In a robot's wrist, three leads of 6, 4 and 2.5 mm leave a motor that swings 120 degrees each way. They go out along the swing axis through a fixed steel ring, whose edges would chafe them. A guide that swings with the motor must keep them off the ring and hold them where they leave.

Distances from the motor's axis, which the swing axis crosses at right angles:
- The motor's housing is a 70 mm cylinder. It has two M3 threads, spot-faced at 31.5 mm; they are 10 mm along the motor from the swing axis, and 11 mm to each side.
- The ring's bore is 44 mm and runs from 36 to 64 mm out.
- The leads come out of a slot along the housing, at different places.
- A soft rubber insert, 21 mm across and 10 mm long, grips the leads when squeezed to 20 mm.
- 60 a year; dry and closed in.

The guide needs a saddle, a slot, a stepped bore and deep screw seats, all in a 40 mm plug. For 60 a year, printed PA12 makes them in one piece without a tool. Nylon is also kind to the leads and to the ring.

The outside is 40 mm, which leaves 2 mm all round inside the ring, so the two never touch while the wrist swings. It stands from the housing out to 68 mm, 4 mm past the ring, so the leads never meet its outer edge.

The foot is hollowed to the housing's 70 mm and can't rock. A 12 mm wide slot lets the leads come in from their different places. If one side stayed open up to the slot's top at 56 mm, nothing would keep a lead from bowing out against the ring from 36 to 56 mm out and chafing there. So a 2 mm wall, flush with the outside and rounded inside at its lower edge, closes that side from 37 mm out to the slot's top. That leaves 2 mm over the housing, too little for even the 2.5 mm lead to slip out to the ring's inner edge; a wall from 40 mm out would leave 5 mm, and let the 4 mm lead out too. The leads come up into the guide from the housing's own slot. Above it a 20 mm seat, 10 mm deep, squeezes the insert onto them.

The M3 heads sit at 38 mm, deep in their own bores, with about 5 mm of nylon under them. The walls between these bores, the insert's seat and the outside are about 1.7 mm or more, except at the seat's lead-in, where they thin to 0.9 mm.

CAD program (CadQuery, mm):

```python
"""Lead guide. z runs out along the swing axis, from the motor's axis, and x along the motor."""

import cadquery as cq

CAN_D = 70
CAN_WEB = (6, 14)
CLEAR = {3: 3.4, 4: 4.5, 5: 5.5, 6: 6.6, 8: 9, 10: 11, 12: 13.5, 16: 17.5, 20: 22}
HEAD = {3: 5.5, 4: 7, 5: 8.5, 6: 10, 8: 13, 10: 16, 12: 18, 16: 24, 20: 30}
LEAD_IN = 0.8

GUIDE_D, GUIDE_END, GUIDE_WAY, GUIDE_WALL, LEAD_CLAMP = 40, 68, 12, 2, (20, 10)
GUIDE_SCREWS = [(sum(CAN_WEB) / 2, way * 11) for way in (-1, 1)]
GUIDE_SEAT = 38
WALL_LOW = 37  # the gap between the slot's wall and the housing is too low for a lead


def slot(x, r, top):
    """A slot from an end centred on x, out past the guide's side."""
    return (
        cq.Workplane("XY")
        .center((x + GUIDE_D) / 2, 0)
        .slot2D(GUIDE_D - x + 2 * r, 2 * r)
        .extrude(top)
    )


(d, deep), r = LEAD_CLAMP, GUIDE_WAY / 2
floor = GUIDE_END - deep

# it closes the slot's open side, and keeps the leads off the ring
wall = (
    cq.Workplane("XY", origin=(0, 0, WALL_LOW))
    .circle(GUIDE_D / 2)
    .circle(GUIDE_D / 2 - GUIDE_WALL)
    .extrude(floor - WALL_LOW)
    .faces("<Z")
    .edges(cq.selectors.RadiusNthSelector(0))
    .fillet(GUIDE_WALL / 2)
    .intersect(slot(GUIDE_D / 4, r + 1, GUIDE_END))
)

saddle = cq.Workplane("YZ").circle(CAN_D / 2).extrude(GUIDE_D, both=True)

# A fitting bore with its lead-in.
seat = (
    cq.Workplane("XZ")
    .polyline([
        (0, GUIDE_END),
        (d / 2 + LEAD_IN, GUIDE_END),
        (d / 2, GUIDE_END - LEAD_IN),
        (d / 2, floor),
        (0, floor),
    ])
    .close()
    .revolve(360, (0, 0), (0, 1))
)

guide = (
    cq.Workplane("XY", origin=(0, 0, CAN_D / 2 - 4))
    .circle(GUIDE_D / 2)
    .extrude(GUIDE_END - (CAN_D / 2 - 4))
    .cut(saddle)
    .cut(slot(GUIDE_WALL + r - GUIDE_D / 2, r, floor - 2))
    .union(wall)
    .cut(cq.Workplane("XY", origin=(0, 0, floor - 2)).circle(d / 2 - 1).extrude(2))
    .cut(seat)
    .faces(">Z")
    .workplane(origin=(0, 0, GUIDE_END))
    .pushPoints(GUIDE_SCREWS)
    .cboreHole(CLEAR[3], HEAD[3] + 0.9, GUIDE_END - GUIDE_SEAT)
)

result = guide
```
